Each axis has two of these, 800 a year: they close the body's sides above the base and form the edges of its long top opening, on which a 106 mm wide steel sealing strip must lie down and stay down. Heights are from the base's underside and distances from the middle line: it stands on the base at 42, outside a lip that reaches 77.4 out and 44 up, with M3 threads at 81 out, five at 200 pitch about the middle; its top, and the strip, are at 78, and the body's side is at 85. It fits between end plates 920 apart, each with a ledge at height 74 and an M4 thread at 62 out, 10 from the plate. The carriage's legs pass at 43.5 out, its wings at height 79.5, the sides of its cover at 77.7 out, and the shoes that lay the strip down, which reach 51.5 out, at height 78.4, and the axis runs in a clean room under light suction.

With one section over its whole length, the cover is extruded in 6063-T6, milled to 919.6 mm so that it drops between the end plates, and anodised all over.

A 7 mm wall stands on the base, its inner face 0.6 mm outside the lip, so that dust finds no straight way out. From its top a 4 mm land reaches in to 46 mm, 2.5 mm short of the carriage's legs. The strip's edge, at 53 mm, rests on that land. A groove 5.2 mm wide and 1.5 mm deep, centred at 50 mm, takes a magnet strip that holds it down.

The carriage's shoes pass only 0.4 mm above the land and its wings 1.5 mm, and its cover less than 1 mm beside the M3 heads, so no screw head stands above the top. The five M3 heads sit 3.3 mm deep, and their holes run down through the full 36 mm of wall. At each end a countersunk M4 holds the land on its ledge. The outer top edge has a 3 mm chamfer. It cuts into the M3 counterbores, so the outer rim of each head stands up to 1 mm out of the chamfer, still 0.3 mm below the top.

The part in FreeCAD (millimetres):

```python
"""Side cover."""

import FreeCAD as App
import Part
from FreeCAD import Vector

UP = Vector(0, 0, 1)
CLEARANCE = {3: 3.4, 4: 4.5, 5: 5.5}
COUNTERBORE = {3: 6, 4: 8, 5: 10}
COUNTERSINK = {4: 9.1}
SEAT = {3: 3.3, 4: 4.4, 5: 5.4}  # depth of a counterbore


def grid(xs, ys, zs):
    return [(x, y, z) for x in xs for y in ys for z in zs]


def both(size, middle=0):
    return middle - size, middle + size


def moved(points, x=0, y=0, z=0):
    return [(a + x, b + y, c + z) for a, b, c in points]


STROKE = 600
BASE_L = STROKE + 320
MID_X = BASE_L / 2
WIDTH = 170
BODY_H = 78
SEAM_Z = 42
HALF_W = WIDTH / 2
COVER_CHAMFER = 3
COVER_WALL_Y, LAND_T, OPENING_Y = 78, 4, 46
SIDE_COVER_L = BASE_L - 0.4
COVER_SCREWS = grid([MID_X + 200 * k for k in range(-2, 3)], both(81), [BODY_H])
MAGNET_Y, MAGNET_W, MAGNET_T = 50, 5, 1.5
CLAMP_W = 20
LAND_SCREW_Y = 62
BOSS_L = CLAMP_W


def side_of(points, side):
    return [p for p in points if p[1] * side > 0]


def holes(shape, points, normal, d, depth):
    return shape.cut([Part.makeCylinder(d / 2, depth, Vector(*p), normal * -1) for p in points])


def countersinks(shape, points, normal, d, down_to):
    return shape.cut([Part.makeCone(d / 2, down_to / 2, (d - down_to) / 2, Vector(*p), normal * -1)
                      for p in points])


def counterbored(shape, points, normal, size, through):
    shape = holes(shape, points, normal, CLEARANCE[size], through)
    return holes(shape, points, normal, COUNTERBORE[size], SEAT[size])


def countersunk(shape, points, normal, size, through):
    shape = holes(shape, points, normal, CLEARANCE[size], through)
    return countersinks(shape, points, normal, COUNTERSINK[size], CLEARANCE[size])


def side_cover_section():
    """The far cover, (y, z): wall, chamfered shoulder, and the land with its magnet groove."""
    under = BODY_H - LAND_T
    groove = both(MAGNET_W / 2 + 0.1, MAGNET_Y)
    return [(COVER_WALL_Y + 0.5, SEAM_Z), (HALF_W - 0.5, SEAM_Z), (HALF_W, SEAM_Z + 0.5), (HALF_W, BODY_H - COVER_CHAMFER), (HALF_W - COVER_CHAMFER, BODY_H),
            (groove[1], BODY_H), (groove[1], BODY_H - MAGNET_T), (groove[0], BODY_H - MAGNET_T), (groove[0], BODY_H),
            (OPENING_Y, BODY_H), (OPENING_Y, under + 1), (OPENING_Y + 1, under), (COVER_WALL_Y - 2, under), (COVER_WALL_Y, under - 2), (COVER_WALL_Y, SEAM_Z + 0.5)]


SIDE_COVER_SCREWS = moved(side_of(COVER_SCREWS, 1), -MID_X)
SIDE_COVER_END_SCREWS = grid(both(MID_X - BOSS_L / 2), [LAND_SCREW_Y], [BODY_H])

section = [Vector(-SIDE_COVER_L / 2, y, z) for y, z in side_cover_section()]
cover = Part.Face(Part.makePolygon(section + section[:1])).extrude(Vector(SIDE_COVER_L, 0, 0))
cover = counterbored(cover, SIDE_COVER_SCREWS, UP, 3, BODY_H - SEAM_Z)
cover = countersunk(cover, SIDE_COVER_END_SCREWS, UP, 4, LAND_T)

result = cover
Part.show(result)
```
